This floor carries a drone's power distribution and, underneath, the customer's equipment box. Positions (x across, y aft) are from the floor's centre.
- It spans two upright plates, 4 thick, with inner faces at x ±88. Each has two slots 24.3 long at y ±42.5. Bulkheads leave 173 of length.
- Box: four M5 posts below, at x ±78, y -74 and 14; 10 kg at 3.8 g, centred 35 behind their middle.
- Switch: M3 screws at (0, -75) and (0, 3).
- Fuse block: M3 at (±72, 54); its 120 x 44 lower part hangs through.
- Two bus bars on M4 posts at x ±56, y -74 and 10; their hoods take M3 at x ±72, y -44 and -20.
- Four M4 tray posts at x ±76, y -6 and 70.
- Units are changed from above; the underside is closed off later.
- 30 a year.

Everything here is a pattern of holes in a plane, so it is laser-cut sheet: 5052-H32, 3 mm thick. The box pulls 373 N at 3.8 g, and nine tenths of it hang on the two rear posts, 168 N each. These sit about 19 mm from the nearest slot in the side plates, so the bending is about 3.2 N m. The tab there is 24 mm wide, so that is 89 N/mm², against the 160 at which 5052-H32 may begin to yield.

Four tabs, 24 wide, reach through the side plates and carry the floor without brackets. The body is 170 long, 1.5 clear of each bulkhead.

Nobody can hold a nut underneath once the belly is closed. The M3 and M5 holes are therefore sized for clinch nuts, 4.2 and 6.4 mm, and are drilled and reamed after cutting. The M3 nuts are pressed in from below and the M5 nuts from above, so that the screws and the box's posts pull them into the sheet, not out of it. The M4 posts are screwed from below at the bench, through 4.5 mm holes.

The fuse block drops through a 121 x 45 window. Two more windows, 34 x 60, save weight under the bus bars.

CAD program (FreeCAD, mm):

```python
"""Power floor."""

import FreeCAD as App
import Part
from FreeCAD import Vector

PLY = 4
KEEL_X = 90
SLOT_PLAY = 0.3
FLOOR_T = 3
FLOOR_TAB = 24
POWER_Y, POWER_LENGTH = -6, 170
HARD_POINTS = [(x, y) for x in (-78, 78) for y in (-74, 14)]
BAR_WINDOW = (34, 60)
BAR_WINDOW_X = 44
SWITCH = (70, 44, 24)
FUSES = (136, 44, 22)
EAR = 8
SWITCH_AT, FUSES_AT = (0, -36), (0, 54)  # on the power floor; the switch stands between the two bus bars
BAR_X = 56
BAR_Y = -32
BAR_POSTS = 84
HOOD_FEET = ((-12, -16), (12, -16))
TRAY_Y = 26
TRAY_POSTS = (152, 76)
CLEAR = {2.2: 2.4, 2.5: 2.7, 2.9: 3.2, 3: 3.4, 4: 4.5, 5: 5.5}
CLINCH = {3: (4.2, 6.3, 1.5), 5: (6.4, 8.7, 2)}  # hole, body, height


def corners(x, y):
    return [(i * x / 2, j * y / 2) for i in (-1, 1) for j in (-1, 1)]


def ears(unit, at=(0, 0)):
    return [(at[0] + side * (unit[0] + EAR) / 2, at[1]) for side in (-1, 1)]


def plate(width, length, at=(0, 0), radius=0):
    box = Part.makeBox(width, length, FLOOR_T, Vector(at[0] - width / 2, at[1] - length / 2, -FLOOR_T / 2))
    if radius:
        upright = [e for e in box.Edges if e.BoundBox.ZLength > FLOOR_T / 2]
        box = box.makeFillet(radius, upright)
    return box


def holes(diameter, spots):
    return [Part.makeCylinder(diameter / 2, FLOOR_T + 2, Vector(x, y, -FLOOR_T / 2 - 1)) for x, y in spots]


BARS_ON_FLOOR = [
    App.Placement(Vector(side * BAR_X, BAR_Y, 0), App.Rotation(Vector(0, 0, 1), 90 * side)) for side in (-1, 1)
]  # plus and minus: X along the bar, Y toward the switch


def floor_blank(length):
    blank = plate(2 * KEEL_X - PLY - SLOT_PLAY, length, radius=3)
    tabs = [plate(2 * KEEL_X + PLY, FLOOR_TAB, (0, side * length / 4)) for side in (-1, 1)]
    return blank.multiFuse(tabs).removeSplitter()


def on_bars(spots):
    return [(p.x, p.y) for bar in BARS_ON_FLOOR for p in (bar.multVec(Vector(x, y, 0)) for x, y in spots)]


FLOOR_CLINCH = [(SWITCH_AT[0], SWITCH_AT[1] + y) for y, _ in ears(SWITCH)] + ears(FUSES, FUSES_AT) + on_bars(HOOD_FEET)
FLOOR_POSTS = on_bars([(side * BAR_POSTS / 2, 0) for side in (-1, 1)])
FLOOR_STANDOFFS = [(x, y + TRAY_Y - POWER_Y) for x, y in corners(*TRAY_POSTS)]

cutouts = [plate(FUSES[0] - 15, FUSES[1] + 1, FUSES_AT, 3)]
cutouts += [plate(*BAR_WINDOW, (x, BAR_Y), 10) for x in (-BAR_WINDOW_X, BAR_WINDOW_X)]
cutouts += holes(CLINCH[5][0], HARD_POINTS)
cutouts += holes(CLINCH[3][0], FLOOR_CLINCH)
cutouts += holes(CLEAR[4], FLOOR_POSTS + FLOOR_STANDOFFS)

floor = floor_blank(POWER_LENGTH).cut(cutouts)

result = floor
Part.show(result)
```
